Please design the rotor shaft for a 10 N m servo motor that drives a reducer. Each robot has one at its base and one at its shoulder. Heights run from the motor's mounting face, positive toward the rear.

- Reducer pinion: bore 19, key 6 x 22, from -5 outward to the shaft's end at -45, held by an M6 end screw.
- Lip seal for a 25 mm shaft: -4 to 3.
- Front bearing 6205: 7 to 22, pushed rearward by a wave washer.
- Magnet ring, bore 40, glued on: 32 to 111.
- Brake hub, bore 19, key 6 x 16: 154.5 to 175.
- Rear bearing 6003: 180 to 190.
- Encoder, bore 10: needs a tail up to 218.

Peak torque is 25 N m, the brake holds 20 N m, and speed reaches 3,500 rpm. Both bearings are pressed on the shaft. 120 a year.

Everything threads on from one end or the other, so the shaft is thickest in the middle and steps down both ways. A 44 mm collar from 26 to 32 is the stop for the magnet ring. The 32 mm step in front of it backs the 6205 and stays below the bearing's 33.6 mm inner ring.

The seal runs on the same 25 mm diameter as the front bearing, so one ground length serves both. Behind the magnets the shaft drops to 24, then to 19 for the brake and 17 for the rear bearing, which stops against that last step. This stop is slim: the step is 1 mm high, and the 6003's own rounded corner takes 0.3 to 0.6 mm of that. The 0.4 mm chamfer of the other steps would leave a face 0.6 mm wide, so at worst the bearing would have nothing to stop against. The chamfer at 180 is therefore only 0.1 mm, which leaves the bearing about 0.3 mm of face at worst.

It is turned from C45 from both ends, with two milled keyways. The seal's track is hardened before the bearing seats are ground 0.006 mm over size. Torque is no problem: counting only the 15.5 mm core under the output keyway, 25 N m gives 16 x 25,000 / (π x 15.5³) = 34 MPa.

The part in FreeCAD (millimetres):

```python
"""Main rotor shaft."""

import FreeCAD as App
import Part
from FreeCAD import Vector

BEARING_GRIP = 0.006
BEARINGS = {"6205": (25, 52, 15, 33.6), "6003": (17, 35, 10, 22.8)}  # bore, outside, width, inner ring

LENGTH = 246
CAP = 56  # its depth
STACK = 75
ROTOR_BORE = 40
SHAFT = 19
SHAFT_END = 45
FRONT, REAR = "6205", "6003"  # bearings
BRAKE_BORE = 19

SHIELD_T = 12
PILOT_H = 4
BRAKE_STEP = 3
FRONT_BEARING_Z, REAR_BEARING_Z = 7, 12  # from the mounting face; the shoulder in the rear shield
STACK_Z = 34
BRAKE_HUB_L, TAIL_D, TAIL_L = 20, 10, 28
KEYS = {19: (6, 3.5)}  # DIN 6885 by shaft: width, depth in the shaft
OUT_KEY_L, BRAKE_KEY_L = 22, 16
TAP_D, TAP_PITCH, TAP_DEPTH = 6, 1, 14

REAR_Z = LENGTH - CAP - SHIELD_T  # where the housing ends and the rear shield begins
BRAKE_Z = REAR_Z - BRAKE_STEP

BEARING_STEPS = (1, 7)
STOP_EDGE = 0.1  # chamfer of the low step that stops the rear bearing; a larger one would take the face it needs


def keyway(shaft, length, z, tight=0.02):
    """A round-ended slot of fit P9 on the +X side of a shaft."""
    width, deep = KEYS[shaft]
    x = shaft / 2 - deep
    r = (width - tight) / 2
    low, high = z - length / 2 + r, z + length / 2 - r
    slot = Part.Wire([
        Part.LineSegment(Vector(x, r, low), Vector(x, r, high)).toShape(),
        Part.Arc(Vector(x, r, high), Vector(x, 0, high + r), Vector(x, -r, high)).toShape(),
        Part.LineSegment(Vector(x, -r, high), Vector(x, -r, low)).toShape(),
        Part.Arc(Vector(x, -r, low), Vector(x, 0, low - r), Vector(x, r, low)).toShape(),
    ])
    return Part.Face(slot).extrude(Vector(6, 0, 0))


def shaft_steps():
    """Each diameter of the rotor shaft, and the height at which it ends."""
    bore, _, width, land = BEARINGS[FRONT]
    rear, _, rear_width, _ = BEARINGS[REAR]
    return [
        (SHAFT - 0.01, -PILOT_H - 1),
        (bore + BEARING_GRIP, FRONT_BEARING_Z + width),
        (round(land) - 2, STACK_Z - 8),
        (ROTOR_BORE + 4, STACK_Z - 2),
        (ROTOR_BORE - 0.03, STACK_Z + STACK + 2),
        (BRAKE_BORE + 5, BRAKE_Z - BRAKE_HUB_L - 0.5),
        (BRAKE_BORE - 0.01, REAR_Z + REAR_BEARING_Z - rear_width),
        (rear + BEARING_GRIP, REAR_Z + REAR_BEARING_Z),
        (TAIL_D - 0.03, REAR_Z + REAR_BEARING_Z + TAIL_L),
    ]


def shaft_profile():
    """Points of (radius, height), with the chamfers of the steps."""
    profile, low, last = [(0, -SHAFT_END)], -SHAFT_END, 0
    steps = shaft_steps()
    for k, ((d, high), after) in enumerate(zip(steps, [d for d, _ in steps[1:]] + [0])):
        edge = STOP_EDGE if k + 1 == BEARING_STEPS[1] else 0.4
        profile += [(d / 2 - 0.4, low), (d / 2, low + 0.4)] if d > last else [(d / 2, low)]
        profile += [(d / 2, high - edge), (d / 2 - edge, high)] if d > after else [(d / 2, high)]
        low, last = high, d
    return profile + [(0, low)]


def shaft_keys():
    """Shaft diameter, length and height of each key."""
    return [
        (SHAFT, OUT_KEY_L, 3 + OUT_KEY_L / 2 - SHAFT_END),
        (BRAKE_BORE, BRAKE_KEY_L, BRAKE_Z - 0.5 - BRAKE_HUB_L / 2),
    ]


def shaft_tap():
    """The threaded hole in the shaft's end, with the pilot drilled deeper."""
    end = Vector(0, 0, -SHAFT_END)
    thread = Part.makeCylinder(TAP_D / 2, TAP_DEPTH, end)
    pilot = Part.makeCylinder((TAP_D - TAP_PITCH) / 2, TAP_DEPTH + 3 * TAP_PITCH, end)
    return thread.fuse(pilot).removeSplitter()


points = [Vector(r, 0, z) for r, z in shaft_profile()]
profile = Part.Face(Part.makePolygon(points + [points[0]]))
shaft = profile.revolve(Vector(0, 0, 0), Vector(0, 0, 1), 360)
for key in shaft_keys():
    shaft = shaft.cut(keyway(*key))
shaft = shaft.cut(shaft_tap())

result = shaft
Part.show(result)
```
